Eight live rotor discs ride on one earthed 20 mm steel shaft. Design the piece that carries a disc and insulates it, with at least 5.5 mm between live and earthed metal. Heights count from the disc's upper seat, angles from its brushes.

At the seat the disc is 10 mm thick, with a 60 mm bore and M5 threads on a 73 mm circle at 15, 135 and 255°. A collector ring, 5 mm thick and also of 60 mm bore, lies under it. The ring's M5 screws come down through the disc on the same circle at 75, 195 and 315°, and their 11 mm washers must bear on the disc, metal on metal.

A pin of 6 × 40 mm crosses the shaft at height 13, along the line 165° to 345°. It fixes the rotor's angle and height. If a rotor jams, the drive puts 12 N m through it. The next earthed deck is 28 mm above the seat. Over the top disc, a steel collar 36 mm across sits on the shaft and reaches down to 23 mm above the seat. Yearly need: 480.

The hub is both seat and insulator, so I turn it from phenolic laminate bar. Between the 20.05 mm bore and the 59.9 mm spigot lie 19.9 mm of laminate.

The spigot is 15 mm long. It centres the 10 mm disc and the 5 mm ring together, and ends level with the ring's running face. A flange of 92 × 6 mm bears on the disc's seat and takes the three hub screws. Between them it has three 12 mm windows. The ring's washers pass through these with 0.5 mm to spare all round, so the current joint isn't clamped through laminate.

The boss is 44 mm across, so the 40 mm pin ends 2 mm inside it at each side. The pin's line lies 30° from the nearest live screws. At 12 N m the pin presses on the laminate with 12,000/(6 × (20² − 10²)) = 6.7 MPa, which is low. The boss is 21 mm high, which leaves 7 mm to the next deck, and 2 mm to the shaft collar over the top disc.

The model, in FreeCAD:

```python
"""Rotor hub. Insulates the radiator, which is the live disc, from the shaft, to which a cross pin fixes its angle and height; its flange bears on z = 0."""

import math
import FreeCAD as App
import Part
from FreeCAD import Vector

CLEAR = {3: 3.4, 4: 4.5, 5: 5.5, 6: 6.6, 8: 9, 10: 11, 12: 13}
EDGE = 0.5  # the chamfer on turned edges
SHAFT_D = 20
SHAFT_FIT = 0.05
TRAVEL = 330
ZERO_ANGLE = 90 - TRAVEL / 2
RADIATOR_SEAT = 10
HUB_SPIGOT, HUB_PLAY, HUB_FLANGE, HUB_FLANGE_T, HUB_BOSS, HUB_H, HUB_PCD, HUB_PIN_Z = 60, 0.1, 92, 6, 44, 21, 73, 13
HUB_WINDOW = 12  # the ring's screws pass the hub's flange, and bear on the radiator
RING_T = 5
PIN_D = 6


def polar(r, angle):
    return (r * math.cos(math.radians(angle)), r * math.sin(math.radians(angle)))


def circle_of(d, count, start=0):
    return [polar(d / 2, start + k * 360 / count) for k in range(count)]


HUB_SCREWS = circle_of(HUB_PCD, 3, 15)
RING_SCREWS = circle_of(HUB_PCD, 3, 75)


def turned(points):
    """Revolves a half section [(r, z), ...] about z."""
    wire = Part.makePolygon([Vector(r, 0, z) for r, z in points + points[:1]])
    return Part.Face(wire).revolve(Vector(0, 0, 0), Vector(0, 0, 1), 360)


bore, spigot, foot, boss = (SHAFT_D + SHAFT_FIT) / 2, (HUB_SPIGOT - HUB_PLAY) / 2, -RADIATOR_SEAT - RING_T, HUB_BOSS / 2
hub = turned([(bore, foot + EDGE), (bore + EDGE, foot), (spigot - EDGE, foot), (spigot, foot + EDGE), (spigot, 0), (HUB_FLANGE / 2, 0), (HUB_FLANGE / 2, HUB_FLANGE_T),
              (boss, HUB_FLANGE_T), (boss, HUB_H - EDGE), (boss - EDGE, HUB_H), (bore + 2 * EDGE, HUB_H), (bore, HUB_H - 2 * EDGE)])
root = [e for e in hub.Edges if isinstance(e.Curve, Part.Circle)
        and abs(e.Curve.Radius - boss) < 1e-4 and abs(e.Curve.Center.z - HUB_FLANGE_T) < 1e-4]
hub = hub.makeFillet(2, root)

holes = [Part.makeCylinder(CLEAR[5] / 2, HUB_FLANGE_T + 2, Vector(x, y, -1)) for x, y in HUB_SCREWS]
holes += [Part.makeCylinder(HUB_WINDOW / 2, HUB_FLANGE_T + 2, Vector(x, y, -1)) for x, y in RING_SCREWS]
x, y = polar(HUB_BOSS, 90 - ZERO_ANGLE)
holes.append(Part.makeCylinder(PIN_D / 2, 2 * HUB_BOSS, Vector(-x, -y, HUB_PIN_Z), Vector(x, y, 0)))

result = hub.cut(holes)
Part.show(result)
```
